In our small quadcopter the circuit board is also the roof of the battery bay. A lithium pouch slides in right under it, so the board's underside needs a smooth, insulating cover there.

Lengths are from the midpoint between the rotors, positive toward the tail. The board's tail edge is at 20 mm, and the cell enters under it and stops with its front at -11.5 mm. The bay's front wall has its face at -13.6 mm. Its side walls stand 21.0 mm apart, evenly about the centreline. The tops of all three walls come within 0.15 mm of the board.

From the bay's floor to the board is 8.0 mm, and a swollen cell is 7.7 mm thick. The underside carries no components there. The cell rubs along the cover at each change, and the board gets warm. 100,000 a year.

Only 0.3 mm is left between a swollen cell and the board, so the cover has to be a thin film. I take self-adhesive polyester, PET, 0.2 mm thick: it insulates, is slippery and stands rubbing. It leaves the cell 0.1 mm.

The film is thicker than the 0.15 mm gap over the bay's walls, so it must lie wholly between them or the board won't sit down. At 20 mm wide it clears the side walls by 0.5 mm each. It is 33 mm long and runs from -13.2 to 19.8 mm. That clears the front wall by 0.4 mm and covers the cell from its front end on. At the tail it stops 0.2 mm short of the board's edge, so that no sticky lip hangs over where the cell comes in.

The corners have R1.5, since a square corner is the first to lift when something slides past. It is cut on a steel-rule die.

The model, in build123d:

```python
"""Board insulator. The origin is the middle of the face toward the cell, 3.3 mm toward the tail from the midpoint between the rotors; +y points to the tail, +z to the board."""

from build123d import *

FOAM_CORNER = 1.5
INSULATOR = (20, 33, 0.2)
size = INSULATOR

with BuildPart() as part:
    with BuildSketch():
        RectangleRounded(size[0], size[1], FOAM_CORNER)
    extrude(amount=size[2])

result = part.part
```
